- Job: bridges the top rear of a server above two exhaust fans, and closes the open side of a step in the rear panel.
- Datum: middle of the chassis floor's front edge, underside; x right, y back, z up, in mm.
- Rear panel's ledge: top face z = 161, from x = 13.5 to the right. Three M3 threads at x = 35, 95, 155, y = 629.5.
- Left of x = 12.5 the panel drops to a card shelf at z = 122.4. The step's side is open from y = 621 to 638.5.
- On that shelf, a card bracket's 0.8 mm tab reaches x = 12.
- Fans: x 13 to 173, y 582 to 620, tops at z = 146. They and the main board lift out upward.
- Limits: rear wall y = 638.5, supply wall x = 175.5, cover z = 175.
- Indoors, warm air up to 55 °C. 4,000 a year.

The fans and the main board leave upward, through the space this part bridges, so it has to come off. Three M3 screws through 3.6 mm holes hold it on the ledge.

It is 1 mm galvanised steel, punched and folded, which needs no die of its own.

The plate lies on the ledge at z = 161 and reaches forward over the fans to y = 585.5. Its front edge is folded down 12.5 mm, which stiffens the free edge and still leaves 3.5 mm above the fans.

At the left a second leg folds down at x = 12 to 13 and covers the step's open side. It ends 3 mm above the card shelf, clear of the bracket's tab. It runs from y = 622 to 637, 1.5 mm short of the rear wall, so the beam drops in without rubbing there.

The leg's inside bend runs to x = 14. A ledge that starts at x = 13.5 stands 0.13 mm into it with its upper corner, and the plate can't lie flat. Farther left, the leg would stand in the way of the bracket's tab when a card is lifted out. Even at x = 12 it has no gap to the tab's end, so the tab can rub on it; if it catches, the beam has to come off first. So the rear panel's designer is asked to cut the ledge back 1 mm beside the leg, to x = 14.5, from y = 621 to 638. That leaves 0.5 mm beside the bend and 1 mm past each end of the leg. The beam fits only with this cut.

The part in FreeCAD (millimetres):

```python
"""Exhaust beam."""

import math

import FreeCAD as App
import Part
from FreeCAD import Vector

L = 640
T, R = 1, 1  # sheet and inside bend radius
M = T / 2  # bent sheet is drawn along its middle plane
REAR_Y, SHELF_Z, REAR_STEP_X, REAR_TOP = 620, 122.4, 12.5, 161
PSU_WALL = 175.5
BEAM_SCREWS = [(x, 629.5) for x in (35, 95, 155)]


def bent(origin, level, width, foot, corner, end):
    """A strip of sheet with a leg up from the foot, bent at the corner and running level to the end."""
    u, v = corner

    def point(a, b):
        return origin + level * a + Vector(0, 0, b)

    def bend(radius):
        a, b = u + M + R, v - M - R
        d = radius * math.sqrt(0.5)
        return Part.Arc(point(a - radius, b), point(a - d, b + d), point(a, b + radius)).toShape()

    outer = Part.makePolygon([point(u + M + R, v + M), point(end, v + M), point(end, v - M), point(u + M + R, v - M)])
    leg = Part.makePolygon([point(u + M, v - M - R), point(u + M, foot), point(u - M, foot), point(u - M, v - M - R)])
    edges = [bend(R + T)] + outer.Edges + [bend(R)] + leg.Edges
    return Part.Face(Part.Wire(edges)).extrude(width)


z = REAR_TOP + M
x_start, x_end = REAR_STEP_X + 1.5, PSU_WALL - 1
y_start, y_end = REAR_Y + 2, L - 3

beam = bent(Vector(x_start, 0, 0), Vector(0, 1, 0), Vector(x_end - x_start, 0, 0), z - 12, (586, z), y_end)
step = bent(Vector(0, y_start, 0), Vector(1, 0, 0), Vector(0, y_end - y_start, 0), SHELF_Z + 3, (REAR_STEP_X, z), 40)
notch = Part.makeBox(4, 2, T, Vector(REAR_STEP_X, REAR_Y, REAR_TOP))
screw_holes = [Part.makeCylinder(3.6 / 2, T, Vector(x, y, REAR_TOP)) for x, y in BEAM_SCREWS]

result = beam.fuse(step).cut([notch] + screw_holes).removeSplitter()
Part.show(result)
```
